A servo turns its moving bracket through this part. All distances are measured from the end of the output shaft, outward positive.

- Shaft: standard 25-tooth servo spline, 5.9 mm across, from −3.2 to 0, with an M3 thread in its end.
- The case's boss ends at −3.6 and must not be touched.
- The bracket's arm, 2 mm sheet and 20 mm wide, lies at +1.1. It has an 8 mm centre hole, and four M2.5 x 4.5 screws on a 14 mm circle.
- An M3 centre screw with a 5.6 mm head comes through the arm's hole.
- Torque: 1.67 N m both ways.
- Users remove it for service.
- 60,000 a year; indoors, left visible.

At 1.67 N m each of the four screws takes 60 N, which threads in 6061-T6 hold easily, and the part stays light. It is turned from bar and clear anodised.

The disc is 20 mm across to match the arm. It is 2.5 mm thick, which is what a 4.5 mm screw leaves after 2 mm of sheet. A 9 mm hub brings the total to 4.3 mm and ends 0.4 mm short of the case's boss.

The spline is broached into a blind socket 3.2 mm deep. A broach needs somewhere to run out, so there is a groove at the floor, 6.4 mm across and 0.7 wide. That leaves 2.5 mm of grip. With all 25 teeth sharing, the flanks see 38 MPa.

Beyond the socket stays a 1.1 mm web with a 3.2 mm hole. The centre screw clamps this web to the shaft's end, so the horn can't creep off.

The part in build123d (millimetres):

```python
"""Drive horn. Its outer face, which meets the arm, is on z = 0, and z runs inward: the shaft's end is at z = 1.1."""

import math
from collections import namedtuple
from build123d import *

Gear = namedtuple("Gear", "module teeth shift tip_d backlash angle", defaults=(20,))
SPLINE = Gear(0.22, 25, 0.6, 5.9, 0.02, 30)  # standard 25-tooth servo spline, 5.9 across, with an M3 centre thread
SPLINE_L = 3.2
HORN_D, HORN_T, HUB_D, HORN_CIRCLE, HORN_THREAD = 20, 2.5, 9, 14, 2.5
DRIVE_HORN_H = 4.3
CHIP_GROOVE_D, CHIP_GROOVE_W = 6.4, 0.7  # at the floor of the spline's socket, where the broach runs out
EDGE = 0.2  # broken edges


def level(z):
    return Plane.XY.offset(z)


def polar(r, angle):
    return r * math.cos(angle), r * math.sin(angle)


def root_d(gear):
    return gear.module * (gear.teeth - 2.5 + 2 * gear.shift)


def flank(gear, foot_d=None):
    """Radius and half angle of a tooth at its foot, and at the start, middle and end of its involute."""
    pressure = math.radians(gear.angle)
    base, foot, tip = gear.module * gear.teeth / 2 * math.cos(pressure), (foot_d or root_d(gear)) / 2, gear.tip_d / 2
    at_base = (math.pi / 2 + 2 * gear.shift * math.tan(pressure) - gear.backlash / gear.module) / gear.teeth + math.tan(pressure) - pressure
    start = max(base, foot)
    rolls = [(r, math.acos(base / r)) for r in (start, (start + tip) / 2, tip)]
    return [(foot, at_base)] * (foot < base) + [(r, at_base - math.tan(roll) + roll) for r, roll in rolls]


def teeth(gear, foot_d=None):
    """A gear's outline, with a tooth on +x."""
    side, pitch = flank(gear, foot_d), 2 * math.pi / gear.teeth
    (foot, foot_half), tip = side[0], side[-1][0]
    rise, fall = ([polar(r, way * half) for r, half in side] for way in (-1, 1))
    with BuildLine() as tooth:
        for points in (rise, fall):
            ThreePointArc(*points[-3:])
            if len(points) > 3:
                Line(*points[:2])
        ThreePointArc(rise[-1], (tip, 0), fall[-1])
        ThreePointArc(fall[0], polar(foot, pitch / 2), polar(foot, pitch - foot_half))
    with BuildSketch() as outline:
        add(Face(Wire([edge.rotate(Axis.Z, 360 * k / gear.teeth) for k in range(gear.teeth) for edge in tooth.edges()])))
    return outline.sketch


SPLINE_BORE = SPLINE._replace(tip_d=SPLINE.tip_d + 0.04, backlash=0), 5.4


def half_section(*points):
    """Section of a turned piece, from (diameter, z) points."""
    with BuildSketch(Plane.XZ) as section:
        Polygon(*[(d / 2, z) for d, z in points], align=None)
    return section.sketch


def circles(z, d, centres=((0, 0),)):
    with BuildSketch(level(z)) as rounds:
        with Locations(*centres):
            Circle(d / 2)
    return rounds.sketch


def horn_section(height):
    """Outside of the horn, from its outer face at z = 0 to the end of its hub."""
    return [(HORN_D - 2 * EDGE, 0), (HORN_D, EDGE), (HORN_D, HORN_T - EDGE), (HORN_D - 2 * EDGE, HORN_T), (HUB_D, HORN_T), (HUB_D, height - EDGE), (HUB_D - 2 * EDGE, height)]


HORN_HOLES = [polar(HORN_CIRCLE / 2, k * math.pi / 2) for k in range(4)]
HORN_WEB, HORN_HOLE_D = DRIVE_HORN_H - SPLINE_L, 3.2

with BuildPart() as horn:
    revolve(half_section((HORN_HOLE_D, 0), *horn_section(DRIVE_HORN_H), (HORN_HOLE_D, DRIVE_HORN_H)), Axis.Z)
    extrude(level(HORN_WEB) * teeth(*SPLINE_BORE), SPLINE_L, mode=Mode.SUBTRACT)
    extrude(circles(HORN_WEB, CHIP_GROOVE_D), CHIP_GROOVE_W, mode=Mode.SUBTRACT)
    extrude(circles(0, HORN_THREAD, HORN_HOLES), HORN_T, mode=Mode.SUBTRACT)

result = horn.part
```
